- Plugs into one end of a robot vacuum's brush roller and couples it to the drive.
- Datum: the end face of the roller's core, with the drive on the positive side.
- Core: extruded ABS, 20 mm across, with a hexagonal bore 9.0 mm across flats. Three blade slots open at its end face and must be closed.
- Drive socket: a 6.3 mm square hole, its mouth at +7.1 mm and its floor at +13.7 mm. It turns in a bearing in the housing.
- The owner takes the roller out by hand, with only 4.6 mm of endwise shift to free it.
- Torque 0.05 N·m, peak 0.13; 1,300 rpm.
- Long hair winds along the roller toward the bearing.
- 60,000 a year.

The piece is glued into an ABS core, so it is ABS too: one adhesive bonds both sides. A hexagonal plug, 8.94 mm across flats and 8 mm long with a tapered tip, carries the torque, so the glue only has to hold it in.

A disc 24 mm across and 2 mm thick covers the core's end. It closes the blade slots and stands 2 mm proud all round as a barrier to hair.

From the disc a neck of about 10.4 mm leads to the drive. It ends at 6.8 mm, just short of the socket's mouth. The 6 mm square beyond it is 4.5 mm long and enters the socket by 4.2 mm, which the 4.6 mm shift can free. The 0.3 mm of play lets it find the socket by feel.

Plug, neck and square are hollow, to keep the section even. The square still has 1.5 mm walls, and twists at about 130 / 40 = 3.3 MPa at peak torque.

CAD program (build123d, mm):

```python
"""Drive end."""

import math
from build123d import *

WALL = 2  # shells
DRAFT = 0.6
INSIDE_R = WALL / 2
ROOT_R = WALL / 4
ROLLER_X = -7.5
CORE_D = 20
CORE_L = 142
CORE_HEX = 9
TUNNEL_X1 = 72.3
SQUARE = 6


def polar(radius, angle, about=(0, 0)):
    return about[0] + radius * math.cos(math.radians(angle)), about[1] + radius * math.sin(math.radians(angle))


def circle(d, at=(0, 0)):
    return Face(Wire.make_circle(d / 2, Plane(origin=at)))


def poly(*points):
    """A closed outline; a third number at a corner is its radius."""
    with BuildSketch(mode=Mode.PRIVATE) as outline:
        with BuildLine():
            corners = [Vector(p[:2]) for p in points]
            ends = []
            for k, p in enumerate(points):
                back, on = (corners[k - 1] - corners[k]).normalized(), (corners[(k + 1) % len(points)] - corners[k]).normalized()
                setback = (p[2] if len(p) > 2 else 0) / math.tan(math.radians(back.get_angle(on)) / 2)
                ends.append((corners[k] + back * setback, corners[k] + on * setback))
                if setback:
                    TangentArc(*ends[-1], tangent=-back)
            for k in range(len(points)):
                if (ends[k][0] - ends[k - 1][1]).length > 1e-6:
                    Line(ends[k - 1][1], ends[k][0])
        make_face()
    face = outline.sketch.face()
    return face if face.normal_at().Z > 0 else -face


def rect(x0, x1, y0, y1, r=0):
    return poly((x0, y0, r), (x1, y0, r), (x1, y1, r), (x0, y1, r))


def hexagon(flats):
    return poly(*[polar(flats / math.sqrt(3), 30 + 60 * k) for k in range(6)])


def centred(w, h, r=0, at=(0, 0)):
    return rect(at[0] - w / 2, at[0] + w / 2, at[1] - h / 2, at[1] + h / 2, r)


def prism(outline, z0, z1, draft=DRAFT, on=Plane.XY):
    """The outline stands at z0 and is drawn to z1; it narrows on the way by the draft (a negative one widens it)."""
    solids = []
    for face in [f for each in (outline if isinstance(outline, list) else [outline]) for f in each.faces()]:
        solid = Solid.extrude(face.moved(Location((0, 0, z0))), (0, 0, z1 - z0))
        if draft:
            walls = [f for f in solid.faces() if abs(f.normal_at().Z) < 0.5]
            solid = solid.draft(walls, Plane(origin=(0, 0, z0), z_dir=(0, 0, z1 - z0)), draft)
        solids.append(solid.moved(on.location))
    return solids if len(solids) > 1 else solids[0]


def pad(outline, z0, z1, draft=DRAFT, on=Plane.XY):
    add(prism(outline, z0, z1, draft, on))


def pocket(outline, z0, z1, draft=DRAFT, on=Plane.XY):
    add(prism(outline, z0, z1, draft, on), mode=Mode.SUBTRACT)


def level(edges, z):
    """Those that lie flat at that height."""
    return [edge for edge in edges if all(abs((edge @ t).Z - z) < 1e-3 for t in (0, 0.5, 1))]


def blunt(solid, z, r):
    """Rounds the rim of its flat end at that height."""
    return solid.fillet(r, level(solid.edges(), z))


def basin(outline, mouth, floor, r=INSIDE_R, draft=DRAFT):
    """A pocket whose walls meet its floor in a radius."""
    add(blunt(prism(outline, mouth, floor, draft), floor, r), mode=Mode.SUBTRACT)


def spun(*profile, at=(0, 0)):
    """A body of revolution about an upright axis, from its half section (radius, z, corner radius)."""
    return Solid.revolve(poly(*profile).moved(Plane.XZ.location), 360, Axis.Z).moved(Location(at))


def turned(*profile, at=(0, 0), mode=Mode.ADD):
    add(spun(*profile, at=at), mode=mode)


def lean(height, draft=DRAFT):
    """How far a drafted wall leans over that height."""
    return abs(height) * math.tan(math.radians(draft))


def post(d, at, foot, tip, r=ROOT_R):
    """A drafted post of that diameter at its tip, with a radius at its foot."""
    root, sunk = d / 2 + lean(tip - foot), foot - math.copysign(0.5, tip - foot)
    turned((0, sunk), (root + r + 0.1, sunk), (root + r + 0.1, foot), (root, foot, r), (d / 2, tip), (0, tip), at=at[:2])


def roller_end():
    """The hexagon that keys it in the core, and the hair shield, which closes the blades' slots."""
    pad(hexagon(CORE_HEX - 0.06), 0, -7.2)
    pad(hexagon(CORE_HEX - 0.22), -7.2, -8, 30)
    pad(circle(CORE_D + 4), 0, WALL, 0)


neck = TUNNEL_X1 - WALL - ROLLER_X - CORE_L / 2
with BuildPart() as end:
    roller_end()
    post(10.4, (0, 0), WALL, neck, INSIDE_R)
    pad(centred(SQUARE, SQUARE, 0.6), neck, neck + 4.5)
    basin(circle(5.6), -8, neck - WALL)
    pocket(circle(3), neck - WALL, neck + 3)

result = end.part
```
